Three small electronic units on a robot's deck need a floor between two cross rails. The rails are 25 mm wide with centre lines 260 apart, and each takes two M5 screws, 15 either side of the middle. From the rear rail's centre line, the units have M3 threads in their undersides at 24.5 and 44.5 (USB hub), 68.5 and 142.5 (router), and 175.5 and 205.5 (inertial sensor), all on the middle line. Uprights at both ends leave a gap of 60. The units weigh 0.3 kg together, but a hand may lean on them with 50 N. Two strips a year.

The hand decides the thickness, not the units. 50 N in the middle of the 235 mm between the rails bends the strip with 2.9 N m. At 56 by 3 mm, less a screw hole, that is 37 MPa, and 5052 has plenty in hand.

The strip is laser-cut in one pass, holes included, and stays flat and bare. It is 285 long, so it covers both rails to their outer edges. Its width of 56 leaves 2 mm on either side between the uprights.

The M3 holes are 3.4 and the M5 holes 5.5. The units are screwed on from below before the strip goes in, since their threads face down. All six M3 heads fall between the rails, so the strip still lies flat on them.

The model, in build123d:

```python
"""Deck strip. Runs between the uprights and carries hub, router and inertial sensor. The rear rail's centre line is at x = -122.5, and z = 0 is the face that lies on the rails"""

from build123d import *

X, Y, Z = Vector(1, 0, 0), Vector(0, 1, 0), Vector(0, 0, 1)
CLEAR = {3: 3.4, 4: 4.5, 5: 5.5, 6: 6.6, 8: 9}  # clearance holes by thread
BAR = 25
HALF = BAR / 2
HEAD_REAR = -135
HEAD_FRONT = 150
HEAD_X = (HEAD_REAR + HALF, HEAD_FRONT - HALF)
STRIP_W, STRIP_T, STRIP_SCREW_Y = 56, 3, 15
DECK_UNITS = {"USB hub": (-88, 36, 50, 22), "Router": (-17, 90, 30, 88), "Inertial sensor": (68, 46, 40, 20)}
UNIT_SCREW_INSET = 8


def frame(origin, z=Z, x=None):
    """The place at origin whose z and x point the given ways."""
    return Location(Plane(origin=origin, z_dir=z, x_dir=x if x is not None else Y if abs(Vector(z).X) > 0.9 else X))


def rods(d, starts, way, length, mode=Mode.ADD):
    """Round bosses from each start along a way, in the part being built."""
    with Locations(*[frame(start, way) for start in starts]):
        Cylinder(d / 2, length, align=(Align.CENTER, Align.CENTER, Align.MIN), mode=mode)


def holes(d, starts, way, depth):
    """Holes from each start along a way, in the part being built."""
    rods(d, starts, way, depth, Mode.SUBTRACT)


def on_xy(points, z=0):
    """Points of a plan at a height."""
    return [(x, y, z) for x, y in points]


def unit_screws(name):
    """The two screws of a deck unit, along x from its middle."""
    return [(end * (DECK_UNITS[name][1] / 2 - UNIT_SCREW_INSET), 0) for end in (-1, 1)]


STRIP_SCREWS = [(x, side * STRIP_SCREW_Y) for x in HEAD_X for side in (-1, 1)]

with BuildPart() as strip:
    with BuildSketch():
        with Locations((sum(HEAD_X) / 2, 0)):
            RectangleRounded(HEAD_FRONT - HEAD_REAR, STRIP_W, 3)
    extrude(amount=STRIP_T)
    holes(CLEAR[5], on_xy(STRIP_SCREWS), Z, STRIP_T)
    holes(CLEAR[3], [(DECK_UNITS[name][0] + x, y, 0) for name in DECK_UNITS for x, y in unit_screws(name)], Z, STRIP_T)

result = strip.part
```
